Each tray pallet, a pan 350 mm wide and 330 long, needs a slide along one edge that only carries it in a plated aluminium groove and drains its static to earth, under 1e9 ohm, while the other edge does the guiding; 650 are needed a year. From the pan's centreline and front edge and the groove's lower face, the groove lies 178 to 186 out, 31 to 339 back and 19.75 high; the pan's underside is 7 up, flat from 3 to 327 back, with 3.4 holes 169.5 out at 13, 165 and 317 back for M3 screws reaching up to 6.5 below it. The pallet, 1.35 kg loaded, is pushed in by hand from behind and slides dry 199 forward, over a sill 0.2 below the groove, until its weight acts 95 ahead of the groove; screw float can bring wall and slide 0.65 closer.

This slide has to carry, conduct and leave the guiding alone. I mill it from carbon-filled conductive acetal, which runs dry on the plated groove and drains the pan.

It is 324 mm long, the flat length of the pan. A foot 20 wide and 7 high reaches under the pan, with three M3 threads right through it. Beside the pan an upstand brings the height to 19.4, so the play in the groove is 0.35. Fully out, 97 mm is still held, and the pan's front edge can hang 0.35 x 230 / 97 = 0.83 low. Half the load is 6.6 N; it presses up at the rear with 6.6 x 95 / 97 = 6.5 N and down at the groove's mouth with 13 N, which is little for acetal.

The outer face stands 1.3 off the groove's floor, twice the 0.65 of float, so it can't bind. The front end tapers by 3 over 8 mm, above and below, to find the groove and clear the sill. The outer corners have 2 mm chamfers.

The part in build123d (millimetres):

```python
"""Plain runner. From the pan's centreline and front edge, x = 0 lies 185.7 out and y = 0 lies 165 back; x runs inward, y forward, and z up from the groove's lower face.
The notched runner, for the pan's other edge, shares this code."""

from build123d import *

X, Y, Z, ORIGIN = Vector(1, 0, 0), Vector(0, 1, 0), Vector(0, 0, 1), Vector(0, 0, 0)
SIDES = (-1, 1)
MID_Y = 208
LEAD_IN = 2
LEDGE_W = 8
WALL_GAP = 372
RIB_W, RIB_H = 2.5, 2  # the rib that guides the pan's other edge
CARRIAGE_L = 316
CARRIAGE_Y1 = MID_Y + CARRIAGE_L / 2
ARM = 6
BUFFER_L = 18
BUFFER_PLAY = 1
PAN_W = 350
PAN_L = 330
PALLET_Y = CARRIAGE_Y1 + ARM - BUFFER_L - BUFFER_PLAY - PAN_L
RUNNER_PLAY, RUNNER_H, RUNNER_FOOT_W, RUNNER_FOOT_H, RUNNER_SETBACK = 0.3, 19.4, 21, 7, 3
RUNNER_OUT = WALL_GAP / 2 - RUNNER_PLAY
RUNNER_L, RUNNER_UPSTAND = PAN_L - 2 * RUNNER_SETBACK, RUNNER_OUT - PAN_W / 2 - 0.2
RUNNER_FLOAT, NOSE_L, NOSE_TAPER = 1, 8, 3  # the plain runner is narrower, and only carries
RUNNER_SCREW_X, RUNNER_SCREW_YS = 169.5, (13, PAN_L / 2, PAN_L - 13)
NOTCH_PLAY, NOTCH_DEPTH, NOTCH_FLARE, NOTCH_FLARE_H = 0.2, 8, 3, 5
TRACK_X, TRACK_W, TRACK_DEPTH = LEDGE_W - RIB_W / 2 - RUNNER_PLAY, RIB_W + 0.15, RIB_H + 0.3  # the rib's track under the notched runner
TRACK_MOUTH, TRACK_MOUTH_L, TRACK_EASE, TRACK_EASE_L = 2, 24, 0.8, 16  # it widens at the nose and at the notch
ROLLER = (4, 5.6, 9, 4)
STROKE = 200
EXTRACTOR_Y = MID_Y + STROKE / 2
NOTCH_Y, NOTCH_W = EXTRACTOR_Y - PALLET_Y - PAN_L / 2, ROLLER[2] + NOTCH_PLAY
NOTCH_FLANKS = [[(NOTCH_Y + s * (NOTCH_W / 2 + flare), z) for flare, z in (
    (NOTCH_FLARE, 0), (0, NOTCH_FLARE_H), (0, RUNNER_H - NOTCH_FLARE_H), (NOTCH_FLARE, RUNNER_H))[::s]] for s in SIDES]
TRACK_FLANKS = [[(TRACK_X + s * (TRACK_W / 2 + flare), y) for flare, y in (
    (TRACK_MOUTH, -RUNNER_L / 2), (0, TRACK_MOUTH_L - RUNNER_L / 2), (0, NOTCH_Y - TRACK_EASE_L), (TRACK_EASE, NOTCH_Y), (0, NOTCH_Y + TRACK_EASE_L), (0, RUNNER_L / 2))[::s]] for s in SIDES]
ON_Z = (Align.CENTER, Align.CENTER, Align.MIN)
CUT = Mode.SUBTRACT


def facing(at, way):
    """The place at a point whose z axis points along way; its x axis stays level."""
    return Plane(origin=at, x_dir=Y if abs(way.X) else X, z_dir=way).location


def boss(d, length, *spots, way=Z, mode=Mode.ADD):
    with Locations([facing(at, way) for at in spots or [ORIGIN]]):
        Cylinder(d / 2, length, align=ON_Z, mode=mode)


def bore(d, length, *spots, way=Z):
    boss(d, length, *spots, way=way, mode=CUT)


def nose_tapers(end):
    """The slopes under and over a runner's nose, which lies at that end."""
    return [[(end * (RUNNER_L / 2 - NOSE_L), z), (end * RUNNER_L / 2, z - s * NOSE_TAPER)] for s, z in zip(SIDES, (0, RUNNER_H))]


notched = False

outside, end = (0, -1) if notched else (RUNNER_FLOAT, 1)
with BuildPart() as runner:
    with BuildSketch(Plane.XZ):
        Polygon((outside, 0), (RUNNER_FOOT_W, 0), (RUNNER_FOOT_W, RUNNER_FOOT_H), (RUNNER_UPSTAND, RUNNER_FOOT_H), (RUNNER_UPSTAND, RUNNER_H), (outside, RUNNER_H), align=None)
    extrude(amount=RUNNER_L / 2, both=True)
    chamfer(runner.edges().filter_by(Axis.Z).group_by(Axis.X)[0], LEAD_IN)
    for root, tip in nose_tapers(end):
        with BuildSketch(Plane.YZ):
            Polygon(root, tip, (tip[0], root[1]), align=None)
        extrude(amount=RUNNER_FOOT_W, dir=X, mode=CUT)
    bore(3, RUNNER_FOOT_H, *[(RUNNER_OUT - RUNNER_SCREW_X, y - PAN_L / 2, 0) for y in RUNNER_SCREW_YS])  # M3
    if notched:
        for plane, (left, right), depth in ((Plane.YZ, NOTCH_FLANKS, NOTCH_DEPTH), (Plane.XY, TRACK_FLANKS, TRACK_DEPTH)):
            with BuildSketch(plane):
                Polygon(*left, *right, align=None)
            extrude(amount=depth, mode=CUT)

result = runner.part
```
